Seal a connector panel against the upright back wall of a robot's base, to IP65 and from 0 to 55 °C. The wall's opening is 256 × 92 mm with 14 mm corners; the panel is 308 × 144 mm with 8 mm corners, on the same centre. Six M6 screws pass at (±142, ±60) and (0, ±60) mm. A steel ring of Ø12 mm round each screw holds panel and wall 2 mm apart. The panel comes off whenever a cable is changed. 400 are needed a year.

The rings fix the gap, so the seal needs only to be thicker than 2 mm and soft enough not to bow the panel between six screws. Closed-cell foam 3 mm thick is squeezed by a third. It takes up the roughness of paint and casting, and soaks up no water.

The outline follows the panel and the window follows the opening, which leaves a frame 26 mm wide. The six holes are Ø12 mm, so the rings sit in the foam. Neither stays on the upright wall by itself, so the six screws are first put through the panel, and carry rings and foam while it is offered up. At the narrowest place 8 mm of foam remain between a hole and the opening, and 6 mm to the outside.

It is laser-cut flat. A cutting die would also work, but at 400 a year the laser needs no tool.

CAD program (CadQuery, mm):

```python
"""Panel gasket."""

import cadquery as cq


def corners(x, y):
    return [(x, y), (-x, y), (-x, -y), (x, -y)]


def pair(x=0, y=0):
    return [(x, y), (-x, -y)]


def rounded_box(x, y, r, t):
    """A plate of half-sizes x and y with rounded corners, with its underside on z = 0."""
    return cq.Workplane("XY").rect(2 * x, 2 * y).extrude(t).edges("|Z").fillet(r)


PANEL_MOUTH = (128, 46)
PANEL_SCREWS = corners(142, 60) + pair(0, 60)
t = 3

result = (
    rounded_box(154, 72, 8, t)
    .cut(rounded_box(*PANEL_MOUTH, 14, t))
    .cut(cq.Workplane("XY").pushPoints(PANEL_SCREWS).circle(12 / 2).extrude(t))
)
```
